This wheel joins a brush roller to the rubber track of an underwater crawler; on the rear axle a toothed belt drives it too. Lengths run outward from the roller's end face.

- Roller: bore 26.6 mm, with two opposite slots 6.3 mm wide and 12.5 mm deep in its 2 mm wall. It must turn with the wheel.
- Belt: T5, 10 mm wide, centred at 6.5 mm; 56 teeth needed.
- Track: band from 1 to 28.5 mm, 5 mm thick. Its inner teeth, from 13 to 28.5 mm, are 2.3 mm high and 4.8 mm wide at the tip, spaced 20 mm at mid-band. It pulls 18 N in each run and must not run off outward.
- The hull lies at radius 62.8 mm.
- Bearing: a flanged polymer bush, 12 x 12 mm, on a fixed 10 mm axle. A fixed spacer starts at 33.5 mm.
- Torque: 3 N·m rated, 6 N·m peak.
- Salt water; 1,200 a year, all alike.

Belt pulley, track seat and roller coupling sit on one axis, so one moulding in ASA does all three jobs and 1,200 a year carry its mould.

The pulley takes the first 12 mm. Its pitch radius is 44.6 mm, so the belt runs hidden under the track, whose inner face is at 51.6 mm. The seat follows, with 17 notches: 17 x 20 mm = 340 mm, the circumference at mid-band. Each notch is 7.4 mm wide at its floor, which leaves a tooth 2.6 mm of play for the band's stretch. An outer flange of 54.5 mm radius covers 2.9 mm of the band's edge and stays well clear of the hull.

A 17 mm spigot centres the roller and two keys drive it. At 6 N·m they bear at about 10 MPa.

The wheel is cored from outside, leaving a 3 mm web, six spokes and a little over 2 mm under the notches. The bush seat is reamed, and the outer face ends at 32 mm, which leaves room for the bush's flange.

The model, in build123d:

```python
"""Track wheel. Keyed spigot, belt pulley, notched track seat and outer flange.

z runs outward along the axle from the crawler's middle; the roller's end face is at z = 157.
"""

import math
from build123d import *

WALL = 3
DRAFT = 0.6  # degrees, on moulded walls
SLOPE = math.tan(math.radians(DRAFT))
WHEEL_X = 157
SEAT_X = 169
RIM_X = 186
WHEEL_END = 189
RIM_R = 54.5
TUBE_R = 15.3
TUBE_BORE_R = 13.3
KEY_WIDTH = 6
KEY_DEPTH = 12
SPIGOT = 17
TRACK_BAND = 5
TRACK_PITCH = 20
WHEEL_NOTCHES = 17
TRACK_PITCH_R = WHEEL_NOTCHES * TRACK_PITCH / 2 / math.pi
SEAT_R = TRACK_PITCH_R - TRACK_BAND / 2
TOOTH_HEIGHT, TOOTH_TIP, TOOTH_PLAY = 2.3, 4.8, 2.6  # the play in a notch takes up the band's stretch under load
BUSH_D = 12
BUSH_LENGTH = 12
BELT_PITCH = 5
BELT_CORD = 0.42
WHEEL_TEETH = 56


def outline(points, plane=Plane.XZ):
    """A face through corner points; on XZ it is the half section of a round piece."""
    return Face(Wire.make_polygon([plane.from_local_coords(tuple(p)) for p in points]))


def peg(radius, height):
    """A round boss or core pin with draft, from its root on z = 0; a negative height hangs."""
    return Solid.make_cone(radius, radius - abs(height) * SLOPE, abs(height), Plane((0, 0, 0), (0.6, 0.8, 0), (0, 0, height)))


def between(first, second):
    """The solid between two outlines of corner points."""
    return Solid.make_loft([Wire.make_polygon(first), Wire.make_polygon(second)], ruled=True)


def rib(x0, x1, thickness, root, tip):
    """A rib along x with draft all round."""
    less = abs(tip - root) * SLOPE * 1.2
    return between(*([(x0 + d, d - thickness / 2, z), (x1 - d, d - thickness / 2, z), (x1 - d, thickness / 2 - d, z), (x0 + d, thickness / 2 - d, z)] for z, d in ((root, 0), (tip, less))))


def notched(radius, count, depth, mouth, floor, root, tip):
    """A drum with cross grooves, drafted from height root to height tip."""
    def groove(z):
        more, flare = (z - root) / (tip - root) * abs(tip - root) * SLOPE, (mouth - floor) / 2 / depth
        half = [(radius - depth - more, floor / 2 + more), (radius + 1 - more, mouth / 2 + flare + more)]
        return [*((x, -y, z) for x, y in half), *((x, y, z) for x, y in reversed(half))]
    past = math.copysign(1, tip - root)
    cutter = between(groove(root - past), groove(tip + past))
    with BuildPart() as drum:
        with Locations((0, 0, root)):
            add(peg(radius, tip - root))
        with PolarLocations(0, count):
            add(cutter, mode=Mode.SUBTRACT)
    return drum.part


def pitch_r(teeth):
    return teeth * BELT_PITCH / 2 / math.pi


def pulley(teeth, root, tip):
    """T5 pulley teeth."""
    return notched(pitch_r(teeth) - BELT_CORD, teeth, 1.6, 3.1, 1.7, root, tip)


notch = TOOTH_TIP + TOOTH_PLAY
teeth, seat = pulley(WHEEL_TEETH, SEAT_X, WHEEL_X), notched(SEAT_R, WHEEL_NOTCHES, TOOTH_HEIGHT + 0.5, notch + 2, notch, RIM_X, SEAT_X)
web, start = WHEEL_X + WALL, WHEEL_X - SPIGOT
with BuildPart() as wheel:
    add([teeth, seat])
    revolve(outline([(0, RIM_X), (RIM_R - 0.1, RIM_X), (RIM_R, WHEEL_END), (0, WHEEL_END)]), Axis.Z)
    revolve(outline([(0, start), (TUBE_BORE_R - 1, start), (TUBE_BORE_R - 0.3, start + 1), (TUBE_BORE_R - 0.1, WHEEL_X), (0, WHEEL_X)]), Axis.Z)
    add(rib(-TUBE_R + 0.3, TUBE_R - 0.3, KEY_WIDTH, WHEEL_X, WHEEL_X - KEY_DEPTH))
    revolve(outline([(9.35, web), (40, web), (40.15, SEAT_X + 2.5), (SEAT_R - 5.2, SEAT_X + 2.5), (SEAT_R - 5, WHEEL_END), (9, WHEEL_END)]), Axis.Z, mode=Mode.SUBTRACT)
    with PolarLocations(0, 6):  # spokes
        add(rib(8, 41, 1.8, web, SEAT_X + 2.5))
    revolve(outline([(0, start), (10.6, start), (10.4, WHEEL_X), (6.65, WHEEL_X), (6.4, WHEEL_END - BUSH_LENGTH), (BUSH_D / 2, WHEEL_END - BUSH_LENGTH),
                     (BUSH_D / 2, WHEEL_END - 0.5), (BUSH_D / 2 + 0.5, WHEEL_END), (0, WHEEL_END)]), Axis.Z, mode=Mode.SUBTRACT)

result = wheel.part
```
